An 8 mm electric cord runs alongside the sliding rod of a tow bar's left arm and must not sag onto the road. We want a small carrier that rides on the rod and holds the cord beside it.

The rod is 25.4 mm stainless, and the carrier slides and turns on it freely, pushed by hand or by the parts at either end: the arm's mouth and the rod's coupling. It goes on before the coupling does. When the rod is pushed home the carrier is caught between those two, so each millimetre of its length is lost from the stroke. It may take 20 mm at most. The cord must slide through as the rod moves.

The load is only the cord's weight and the odd tug. Sun, frost, salt and grit. One per bar, 3,000 a year.

Light load, constant sliding and bad weather suit a moulded plastic part: PA6, in black against the sun.

It is two rings joined by a short web. The larger has a 26.2 mm bore, 0.8 mm over the rod, so that grit doesn't jam it. The smaller has an 11 mm eye, in which the 8 mm cord slides easily. Their centres are 30 mm apart, which keeps the cord clear of the rod. Both are closed rings, since the carrier is slipped on before the coupling and then can't come off.

The length is 14 mm, 6 mm less than the stroke allows, and still long enough to sit square on the rod.

The mould parts across the middle, and every wall drafts by 1° from there, so both bores are narrowest at mid-length. The web is 3 mm thick, and small fillets join it to the rings.

The part in OpenSCAD (millimetres):

```openscad
// Cord guide. A ring on the rod and an eye for the cord, joined by a web; the mould parts in the middle.

$fn = 192;
eps = 0.01;

GUIDE_LONG = 14;
GUIDE_D = 35;
GUIDE_BORE = 26.2;
GUIDE_EYE_D = 18;
GUIDE_EYE = 11;
GUIDE_DROP = 30;
GUIDE_WEB = 3;

rings = [[0, GUIDE_D, GUIDE_BORE], [-GUIDE_DROP, GUIDE_EYE_D, GUIDE_EYE]];
fillet = 1;
draft = 1;

// Centres of the web's root fillets
web_x = GUIDE_WEB / 2;
fillet_x = web_x + fillet;
ring_r = GUIDE_D / 2;
eye_r = GUIDE_EYE_D / 2;
ring_drop = sqrt(pow(ring_r + fillet, 2) - pow(fillet_x, 2));
eye_rise = sqrt(pow(eye_r + fillet, 2) - pow(fillet_x, 2));
ring_web_y = -ring_drop;
eye_web_y = eye_rise - GUIDE_DROP;

// Round body, widest at the parting plane
module boss(r) {
    half = GUIDE_LONG / 2;
    end_r = r - half * tan(draft);
    rotate_extrude()
        polygon([[0, -half], [end_r, -half], [r, 0], [end_r, half], [0, half]]);
}

// Upper half of a round cutter, narrowest at the parting plane
module flare(r) {
    top = GUIDE_LONG / 2 + eps;
    translate([0, 0, -eps])
        cylinder(h = top + eps, r1 = r - eps * tan(draft), r2 = r + top * tan(draft));
}

module both_ends() {
    children();
    mirror([0, 0, 1]) children();
}

// The cutters leave the drafted sides of the web and its root fillets
module web() {
    difference() {
        linear_extrude(height = GUIDE_LONG, center = true)
            polygon([
                [0, 0],
                [-fillet_x, ring_web_y],
                [-fillet_x, eye_web_y],
                [0, -GUIDE_DROP],
                [fillet_x, eye_web_y],
                [fillet_x, ring_web_y]
            ]);
        both_ends()
            for (x = [-fillet_x, fillet_x])
                hull()
                    for (y = [ring_web_y, eye_web_y])
                        translate([x, y, 0]) flare(fillet);
    }
}

difference() {
    union() {
        for (ring = rings)
            translate([0, ring[0], 0]) boss(ring[1] / 2);
        web();
    }

    // The bores open towards both ends
    for (ring = rings)
        translate([0, ring[0], 0])
            both_ends() flare(ring[2] / 2);
}
```
